Please design the bar by which an owner lifts a pool robot out of the water. It joins two float housings whose facing ends are 226 mm apart; each housing's collar will be cut to suit your section.

At each end two 3.5 mm thread-forming screws come through the housing, 11 mm either side of the bar's centre, on its mid-height. They enter 10.5 mm. An opening in each housing lets water in and out between them.

The full robot pulls with 250 N. The handle hangs on two ball joints 391 mm apart, so with the hand in the middle the bar sees 24 N m there and about 10 N m at each end joint, in the vertical plane. It lives in sun and chlorinated water and is held with wet hands. 20,000 a year.

Nothing along this bar needs to change, so it is an ASA extrusion sawn to 226 mm. ASA suits the sun.

The section is 34 mm wide and 22 high with 9 mm corner radii, which leaves no edge under the fingers. The top and bottom walls are 2.5 mm and do most of the bending work. The section modulus is about 1,390 mm³, so 24 N m gives about 18 MPa.

Two round ports of 2.8 mm run the full length at 11 mm from the centre and take the screws straight from the saw, with no drilling. Each has at least 2.2 mm of wall round it. If the screws alone resist the 10 N m at an end, levering over the bar's edge 11 mm away, each pulls with about 470 N. Over 10.5 mm of thread that is about 4 MPa in shear. The hollow between the ports is open at both ends, so the bar floods and drains.

The model, in CadQuery:

```python
"""Grip."""

import cadquery as cq

WALL = 2.5
PILOT = {2.9: 2.3, 3.5: 2.8, 4.2: 3.4}  # thread-forming screws
GRIP_W = 34
GRIP_H = 22
GRIP_PORT = 11
GRIP_END = 113

side, waist = GRIP_W / 2 - 4.5, GRIP_PORT - 3.6
half = [
    (side - 1.5, -GRIP_H / 2 + WALL),
    (side, -3.6),
    (waist, -3.6),
    (waist, 3.6),
    (side, 3.6),
    (side - 1.5, GRIP_H / 2 - WALL),
]
hollow = (
    cq.Workplane("XY")
    .polyline(half + [(-x, y) for x, y in reversed(half)])
    .close()
    .extrude(GRIP_END, both=True)
    .edges("|Z and (not (<X or >X))")
    .fillet(2)
    .edges("<X or >X")
    .fillet(1)
)

ports = (
    cq.Workplane("XY")
    .pushPoints([(-GRIP_PORT, 0), (GRIP_PORT, 0)])
    .circle(PILOT[3.5] / 2)
    .extrude(GRIP_END, both=True)
)

grip = (
    cq.Workplane("XY")
    .box(GRIP_W, GRIP_H, 2 * GRIP_END)
    .edges("|Z")
    .fillet(9)
    .cut(hollow)
    .cut(ports)
)

result = grip
```
